A busbar is clamped in a transformer's window by a vertical screw that pushes down on it. I need that screw, 100,000 a year.

Heights are from the transformer's base. A captive thin M4 nut has its top at 68.6 mm. The bars' tops lie anywhere from 27.5 to 47.5 mm. An insulating nylon cap, 6.7 mm in outside diameter, sits on the screw's lower end with 2.2 mm of floor between screw and bar; it must stay on when the screw is backed off. Keep the pressure on that floor below about 35 MPa. The cap is too big for the nut, and is fitted before the screw goes in. The fitter turns the screw from above with a flat screwdriver, at 0.5 N m, which gives 625 N. Nothing may rise above 110 mm. Indoor air.

The cap can't pass the nut, so the screw has to enter from below. That rules out a head: the top is plain, chamfered 0.45 and slotted 0.6 x 1.4.

For the lowest bar the tip stands at 27.5 + 2.2 = 29.7, and the thread must still reach the nut's top at 68.6. That is 38.9 mm plus the chamfer, so I make the screw 40 long.

A plain 4 mm end would press on the cap's floor with 625 / 12.6 = 50 MPa. I upset the tip to 5.1 mm, which brings it down to 31. The tip is 3 mm long and knurled, so the cap can be pressed on and stays there.

Stock set screws lack such a tip. A header forms it easily in soft C10C steel; the thread and knurl are then rolled and the screw is zinc-plated.

CAD program (OpenSCAD, mm):

```openscad
// Clamp screw. Headless and slotted, so it enters the nut from below; its tip is the origin.

$fn = 96;

THREAD_D = 4;
CLAMP_L = 40;
TIP_CHAMFER = 0.45;
DRIVE_W = 0.6;
DRIVE_DEEP = 1.4;
TIP_D = 5.1;
TIP_H = 3;
TIP_R = 0.2;
eps = 0.01;

module shaft() {
    rotate_extrude()
        polygon([
            [0, 0],
            [THREAD_D / 2, 0],
            [THREAD_D / 2, CLAMP_L - TIP_CHAMFER],
            [THREAD_D / 2 - TIP_CHAMFER, CLAMP_L],
            [0, CLAMP_L]
        ]);
}

module tip() {
    x = TIP_D / 2 - TIP_R;
    rotate_extrude()
        polygon(concat(
            [[0, 0]],
            [for (a = [-90 : 7.5 : 0]) [x + TIP_R * cos(a), TIP_R + TIP_R * sin(a)]],
            [for (a = [0 : 7.5 : 90]) [x + TIP_R * cos(a), TIP_H - TIP_R + TIP_R * sin(a)]],
            [[0, TIP_H]]
        ));
}

difference() {
    union() {
        shaft();
        // an upset, knurled tip spreads the thrust over the cap's floor and keeps the cap on
        tip();
    }
    translate([-THREAD_D / 2 - eps, -DRIVE_W / 2, CLAMP_L - DRIVE_DEEP])
        cube([THREAD_D + 2 * eps, DRIVE_W, DRIVE_DEEP + eps]);
}
```
